The user of an air shower stands on a loose floor plate, which is wiped daily with alcohol and detergent and lifted out by hand to clean beneath it. It lies on eight steel tubes, each 50.8 mm wide and 107 mm from the next, whose tops are 38.5 mm above the concrete; around it are two side rails with faces 790 mm apart and two door sills with faces 820 mm apart, all with their tops at 40 mm, in a base that is levelled on shims. On both side walls, 115 mm above the plate, the hinges of the air grilles stand 8 mm in from the rails' faces. A person's weight may put 1500 N on any spot, and 400 plates are needed a year.

A plate that is stood on, wiped and lifted out should be thin, smooth and light. I fold it from one brushed sheet of 304 stainless steel, which bears both cleaning agents and has no coating for shoes to wear through.

The tubes lie 1.5 mm lower than the sills, so sheet of 1.52 mm comes out flush and leaves no edge to trip on. The tubes leave gaps of 107 - 50.8 = 56 mm; how far the sheet gives there under a heel is to be tested.

At 788 x 818 mm the plate has 1 mm of play on every side, enough to drop it in and lift it out if the edge along one rail is raised first. Held level it would catch on the hinges, which leave 790 - 2 x 8 = 774 mm. It weighs about 8.4 kg.

It lies flush, and no finger enters a gap of 1 mm, so it has a deburred finger hole of 25 mm, 50 mm in from the middle of the edge along one rail, where it falls between two tubes. The hole weakens the sheet there, so the heel is to be tested beside it too.

The two ends at the doors are folded down. That stiffens the edges where people step in, and turns a rounded bend upward there instead of a cut edge. The folds are 35 mm deep, which leaves 5 mm under them; a high spot of more than that has to be taken up by the base's shims. At 40 mm they would be level with the concrete, and grit, or a fold bent half a millimetre too deep, would lift the plate off the tubes and let it rock.

The part in FreeCAD (millimetres):

```python
"""Tread, drawn upside down: the face that is stood on is at z = 0, and the folds rise from it."""

import FreeCAD as App
import Part
from FreeCAD import Vector

STOUT = 1.52
TREAD_T = STOUT
WIDTH = 1290
DEPTH = 1000
BASE_H = 40
COLUMN_W = 218
FRAME_FACE = 32
FRAME_D = 90
X_OUT, Y_END = WIDTH / 2, DEPTH / 2
X_BOX = X_OUT - COLUMN_W
X_JAMB = X_BOX - FRAME_FACE
Y_WALL = Y_END - FRAME_D
TREAD_PLAY = 1
FOLD_GAP = 5  # between the folds and the concrete
FINGER_D, FINGER_IN = 25, 50  # the finger hole, and how far its middle lies from the edge


def channel(t, length, width, height):
    """A channel of sheet t along X, open at the top; its bends have inner radius t."""
    outer = Part.makeBox(length, width, height, Vector(-length / 2, -width / 2, 0))
    inner = Part.makeBox(length, width - 2 * t, height - t, Vector(-length / 2, -width / 2 + t, t))
    shape = outer.cut(inner)
    for z, radius in ((t, t), (0, 2 * t)):
        bends = [e for e in shape.Edges
                 if abs(e.CenterOfMass.x) < 1e-4 and abs(e.CenterOfMass.z - z) < 1e-4]
        shape = shape.makeFillet(radius, bends)
    return shape


tread = channel(TREAD_T, 2 * (X_JAMB - TREAD_PLAY), 2 * (Y_WALL - TREAD_PLAY), BASE_H - FOLD_GAP)

# Finger hole between the two middle tubes, deburred on both faces
finger_hole = Part.makeCylinder(FINGER_D / 2, 3 * TREAD_T, Vector(X_JAMB - TREAD_PLAY - FINGER_IN, 0, -TREAD_T))
tread = tread.cut(finger_hole)

result = tread
Part.show(result)
```
